- Job: carries the force of the sea water from a sealing diaphragm to the spring pad of a diving pressure reducer, through a dry spring room.
- Datum: the housing's end face, on which the 1 mm silicone diaphragm lies. Depths run inward, with the valve open.
- Housing bore: M22 x 1 thread, from the datum inward.
- Adjuster: its face is 2.3 mm deep, or 1.8 mm when backed out. An 8 mm hexagon hole runs through it, and the thrust must pass through that hole.
- Spring pad: a round pocket of 6.3 mm, mouth at 18.5 mm, floor at 20.5 mm.
- Motion: 0.9 mm outward each time the valve shuts.
- Load: about 150 N of thrust at 50 m depth.
- Dry air, 4 °C and up.
- 5,000 a year.

The part is a strut with a plate on one end. I mould it in glass-filled nylon (PA6-GF30), since it only sees thrust and stays dry.

- **Plate:** 17 mm across and 1.6 mm thick. It leaves about 2 mm all round inside the thread, where the diaphragm can flex. Its back stays 0.2 mm clear of the adjuster when that is backed out.
- **Stem:** tapers from 6.4 to 6.0 mm, so it passes the 8 mm hexagon and drops into the 6.3 mm pocket. The overall length of 20.5 mm puts the plate flush with the housing's end when the valve is open.
- **Hollow:** a tapered hole of 3.4 to 3 mm from the pad end keeps the stem's wall between 1.3 and 1.7 mm, close to the plate's thickness, so it cools evenly. The taper lets the core out.
- **Stress:** at the tip, 150 N / 19 mm² = 8 MPa, which is low for this material. The plate is worked harder, where it bends round the stem. About 134 N lands outside the stem, on average 3.6 mm out from its side: 134 × 3.6 = 482 N·mm, on a root 20.1 mm round and 1.6 mm thick. As a plain cantilever that gives 6 × 482 / (20.1 × 1.6²) = 56 MPa, about half the strength of this nylon once it has taken up moisture from the air (some 110 MPa). It holds, but the plate should not be made thinner.

The part in FreeCAD (millimetres):

```python
"""Transmitter.

Z runs inward. The brief's datum, the housing's end face, is at Z = -42 (DRY_FACE), so depth = Z + 42.
PAD_SEAT is where the spring sits on the pad, 1 mm deeper than the floor of the pad's pocket.
"""

import FreeCAD as App
import Part
from FreeCAD import Vector

PAD_SEAT = -20.5
DRY_FACE = -42

flange = Part.makeCylinder(17 / 2, 1.6, Vector(0, 0, DRY_FACE))

tube_base = Vector(0, 0, DRY_FACE + 1.6)
tube_length = PAD_SEAT - 1 - tube_base.z
tube = Part.makeCone(6.4 / 2, 6 / 2, tube_length, tube_base).cut(
    Part.makeCone(3 / 2, 3.4 / 2, tube_length, tube_base)
)

piston = flange.fuse(tube)

result = piston
Part.show(result)
```
